Two ball bearings, 28 mm outside, sit in a housing with their outer rings 0.02 mm proud of its face, and something must clamp them there against 2,150 N of thrust. Measured from the screw's axis, the face is 40 mm wide from 20 above to 20 below, then 36 mm wide down to 29.5 below, and has M4 threads, 12 mm deep, at ±14.5 both ways. A sleeve 17 mm in diameter turns in the middle. The same piece carries a rubber stop, 32 mm wide, from 16 above to 25 below the axis, on two barbed 6 mm stems, 5 mm long, at ±6 across and 19 below. In a runaway the stop presses on it with 9.8 kN. One goes into each of 1,500 axes a year; greased, indoors.

A flat plate does both jobs. I make it from 5.5 mm C45, laser-cut, drilled, and ground on both faces so that it clamps the rings evenly.

Round its 21 mm hole the plate covers the whole face of the nearer outer ring, and the hole leaves 2 mm round the turning sleeve. Four M4 screws at 3 N m pull with about 3 / (0.2 × 0.004) = 3,750 N each, 15 kN together, seven times the thrust. They are countersunk, because the rubber stop reaches over them.

The plate is 40 mm wide and reaches 27.5 mm below the axis, past the stop's lower edge. The whole stop then has steel behind it, which spreads the 9.8 kN over the housing's face and the outer rings. Two 6 mm holes run through for the barbed stems, which are 0.5 mm shorter than the plate is thick and so never touch the housing.

The part in build123d (millimetres):

```python
"""Bearing retainer. Built on the screw's axis, with y down. It reaches down over the narrower part of the housing's face, to back the whole rubber stop."""

from build123d import *

axis_z = 36
floor_z = 7
anvil_z, anvil_r = floor_z + 1.5, 2  # the plate's lower edge and corner radius; heights, the stems' too, count from the underside of the axis's base
retainer_thick = 5.5
retainer_hole = 21
retainer_screws = [(x * 14.5, z * 14.5) for x in (1, -1) for z in (1, -1)]
housing_half = 20
stems = [(side * 6, 17) for side in (1, -1)]
stem_d = 6
METRIC = {3: (0.5, 3.4, 6), 4: (0.7, 4.5, 7.5), 5: (0.8, 5.5, 9.5), 6: (1, 6.6, 11)}
SUNK_HEAD = {4: (9, 2.5), 5: (11.2, 3)}  # ISO 10642: head, key
DOWN = (Align.CENTER, Align.CENTER, Align.MAX)


def at_height(z, places):
    return [(x, y, z) for x, y in places]


def hole(d, depth):
    """A hole down from each current location."""
    Cylinder(d / 2, depth, align=DOWN, mode=Mode.SUBTRACT)


def countersunk(d, depth):
    """A hole for an ISO 10642 screw."""
    clearance, head = METRIC[d][1], SUNK_HEAD[d][0]
    hole(clearance, depth)
    Cone(clearance / 2, head / 2, (head - clearance) / 2, align=DOWN, mode=Mode.SUBTRACT)


with BuildPart() as retainer:
    with BuildSketch():
        with Locations((0, -housing_half)):
            RectangleRounded(2 * housing_half, housing_half + axis_z - anvil_z, anvil_r, align=(Align.CENTER, Align.MIN))
        Circle(retainer_hole / 2, mode=Mode.SUBTRACT)
    extrude(amount=retainer_thick)
    with Locations(*at_height(retainer_thick, retainer_screws)):
        countersunk(4, retainer_thick)
    with Locations(*[(x, axis_z - z, retainer_thick) for x, z in stems]):
        hole(stem_d, retainer_thick)

result = retainer.part
```
